- Inner frame of a belt track: it backs the skids that press the belt on the wall, and the rail under the upper run.
- Datum: on the wall, midway between the pulleys; x aft, z off the wall.
- Pulleys: x ±150, z 55, 87.3 mm across; the front one may move 2.5 mm aft.
- Hull and side plate stand 52.5 mm apart. Between them run 7.9 mm posts at (-90, 33), (-90, 83), (99, 33), (99, 83) and (-9, 31).
- Rail: lies at z 90, with M3 screws at x ±70, 12.5 mm either side of mid-width.
- Skids: M3 screws on the same two lines, at z 22 for x -92.5 and 74.5, and z 17.8 for x -9.
- Valves and filters, reached from outside, fill x -67 to 70, z 38 to 82; clips stand at (-44, 28) and (47, 28), 10.75 mm outward of mid-width, each on an M3 screw from below. One frame serves either side of the robot.
- Tubes enter the hull through grommets 15 mm across at (-75, 50.5) and (86, 50.5), which stand 1.5 mm proud.
- Load: 306 N up, 90 N lengthwise. Wet. 80 a year.

The load is small: 306 N on five posts is well under 1 MPa in their bores. What counts is room for the valves, low weight and no corrosion. HDPE does that, and at 80 a year it is milled from a block, where a mould would not pay.

The frame is a ring 202 mm long and 52.2 mm wide, open from side to side. Floor and roof are 6 mm thick. The ends are 15 and 14 mm thick where they hold the posts, and are hollowed to 4 mm walls between them. At x 105 the rear end stays 1.4 mm clear of the pulley.

In the middle the underside steps down to z 17.8 as a seat for the skids, and a boss rises inside round the fifth post. A 120 x 36 mm window in the roof, under the rail, saves weight. The post bores at x 99 are round, 8.1 mm, and hold the frame lengthwise; those at x -90 and -9 are slots 9 mm long and 8.1 mm high.

Slots and width give it room to grow. HDPE grows about 0.127 mm per metre and kelvin more than the aluminium hull and posts: over 20 K that is 0.48 mm on the 189 mm between the end posts, where round bores alone would allow 0.2 mm and the slots allow 0.65 mm, and 0.13 mm on the width, which has 0.3 mm of play in its gap.

CAD program (FreeCAD, mm):

```python
"""Track frame. Drawn from the side: x is the brief's x, y its z, and z runs across the width from the middle. So LEFT points to the wall and RIGHT off it."""

import math
import FreeCAD as App
import Part
from FreeCAD import Vector

HULL_HALF = 103
FRAME_X, FRAME_Z, FRAME_W, FRAME_WALL, FRAME_WINDOW = (-97, 105), (22, 90), 52.5, 6, (120, 36)
FRAME_PLAY, POST_SLOT = 0.3, 9  # room for the HDPE to grow: in the gap, which is FRAME_W wide, and lengthwise at the posts
BELT_BACK = 1
BELT_LAND = 0.93
BELT_TOOTH = 2.5
TREAD_T = 3
GROOVE_W = 7
BOW_X, BOW_R, SKID_T, SKID_W = (-50, 32), 45, 3, 18
BOW_Z, SKID_SPREAD = TREAD_T + BELT_BACK + BELT_LAND + BELT_TOOTH + SKID_T / 2 + BOW_R, (SKID_W + GROOVE_W) / 2  # the bows' centres
SKID_SLOPES = (28, 15)
SKID_CREST = 15
SKID_MID = sum(BOW_X) / 2
SKID_SCREW_X, SKID_POST = [SKID_MID + s * 83.5 for s in (-1, 0, 1)], (SKID_MID, 31)
SPACERS, SPACER_D = [(x, z) for x in (-90, 99) for z in (33, 83)], 8
RAIL_SCREW_X = (-70, 70)
FILTER_X = (-44, 47)
FILTER_Y = 140
CLEAR = {2: 2.4, 2.5: 2.9, 3: 3.4, 4: 4.5, 5: 5.5, 6: 6.6}
DOWN = Vector(0, 0, -1)
LEFT = Vector(0, -1, 0)
RIGHT = Vector(0, 1, 0)
SIDES = (-1, 1)


def polar(radius, angle, centre=(0, 0)):
    return centre[0] + radius * math.cos(math.radians(angle)), centre[1] + radius * math.sin(math.radians(angle))


def holes(places, d, depth, way=DOWN):
    """Round cutters that start at the places and run along way."""
    return [Part.makeCylinder(d / 2, depth, Vector(*p), way) for p in places]


def outline(points):
    """A closed outline; the third value rounds that corner."""
    corners = [Vector(x, y, 0) for x, y, _ in points]
    arcs = []
    for i, p in enumerate(corners):
        radius = points[i][2]
        a = (corners[i - 1] - p).normalize()
        b = (corners[(i + 1) % len(corners)] - p).normalize()
        half = a.getAngle(b) / 2
        reach = radius / math.tan(half)
        middle = p + (a + b).normalize() * (radius / math.sin(half) - radius)
        arcs.append((p + a * reach, middle, p + b * reach))
    edges = []
    for i, arc in enumerate(arcs):
        edges.append(Part.LineSegment(arcs[i - 1][2], arc[0]).toShape())
        edges.append(Part.Arc(*arc).toShape())
    return Part.Face(Part.Wire(edges))


def panel(x, y, radius):
    """A rounded rectangle between two values on each axis."""
    return outline([(x[0], y[0], radius), (x[1], y[0], radius), (x[1], y[1], radius), (x[0], y[1], radius)])


def about(centre, size):
    return [(c - s / 2, c + s / 2) for c, s in zip(centre, size)]


def slot(x, y, length, width):
    """A slot along x with round ends, centred on x, y."""
    r, h = width / 2, (length - width) / 2
    a, b = Vector(x - h, y - r, 0), Vector(x + h, y - r, 0)
    c, d = Vector(x + h, y + r, 0), Vector(x - h, y + r, 0)
    return Part.Face(Part.Wire([
        Part.LineSegment(a, b).toShape(),
        Part.Arc(b, Vector(x + h + r, y, 0), c).toShape(),
        Part.LineSegment(c, d).toShape(),
        Part.Arc(d, Vector(x - h - r, y, 0), a).toShape(),
    ]))


def across(face, width):
    """The face extruded to the width, half to each side."""
    return face.translated(Vector(0, 0, -width / 2)).extrude(Vector(0, 0, width))


SKID_Z, SKID_RISE = FRAME_Z[0] - SKID_T / 2, [math.tan(math.radians(a)) for a in SKID_SLOPES]
BOW_CORNER = polar(BOW_R / math.cos(math.radians(sum(SKID_SLOPES) / 2)), 270 - (SKID_SLOPES[0] - SKID_SLOPES[1]) / 2, (BOW_X[0], BOW_Z))
CREST_Z = BOW_CORNER[1] + (SKID_MID - SKID_CREST / 2 - BOW_CORNER[0]) * SKID_RISE[1]
SKID_SEATS = [(x, z + SKID_T / 2) for x, z in zip(SKID_SCREW_X, (SKID_Z, CREST_Z, SKID_Z))]

(x0, x1), (z0, z1) = FRAME_X, FRAME_Z
low, high = z0 + FRAME_WALL, z1 - FRAME_WALL
bump = lambda foot, top, half: [(SKID_MID - half - 9, foot, 6.5), (SKID_MID - half, top, 4), (SKID_MID + half, top, 4), (SKID_MID + half + 9, foot, 6.5)]

frame = across(outline([(x0, z0, 2), *bump(z0, SKID_SEATS[1][1], 5), (x1, z0, 5), (x1, z1, 5), (x0, z1, 5)]), FRAME_W - FRAME_PLAY)
frame = frame.cut(across(outline([(x0 + 15, low, 6.5), *bump(low, SKID_POST[1] + 7, 5), (x1 - 14, low, 6.5), (x1 - 14, high, 6.5), (x0 + 15, high, 6.5)]), FRAME_W))
frame = frame.cut(across(panel((x0 + 4, x1 - 4), (z0 + 19, z1 - 15), 6.5), FRAME_W))
frame = frame.cut(holes([(x, z, FRAME_W / 2) for x, z in SPACERS if x > 0], SPACER_D + 0.1, FRAME_W))  # these hold it lengthwise
# and along these it grows
frame = frame.cut([across(slot(x, z, POST_SLOT, SPACER_D + 0.1), FRAME_W) for x, z in SPACERS + [SKID_POST] if x < 0])
frame = frame.cut(holes([(x, z1, s * SKID_SPREAD) for x in RAIL_SCREW_X for s in SIDES], 3, FRAME_WALL, LEFT))
window = panel(*about((0, 0), FRAME_WINDOW), 6.5).rotated(Vector(0, 0, 0), Vector(1, 0, 0), 90).translated(Vector(0, z1, 0))
frame = frame.cut(window.extrude(LEFT * FRAME_WALL))  # under the slide rail
for (x, z), (_, end) in zip(SKID_SEATS, (SPACERS[0], SKID_POST, SPACERS[0])):
    frame = frame.cut(holes([(x, z, s * SKID_SPREAD) for s in SIDES], 3, end - z, RIGHT))
frame = frame.cut(holes([(x, z0, s * (FILTER_Y - HULL_HALF - FRAME_W / 2)) for x in FILTER_X for s in SIDES], CLEAR[3], FRAME_WALL, RIGHT))

result = frame.removeSplitter()
Part.show(result)
```
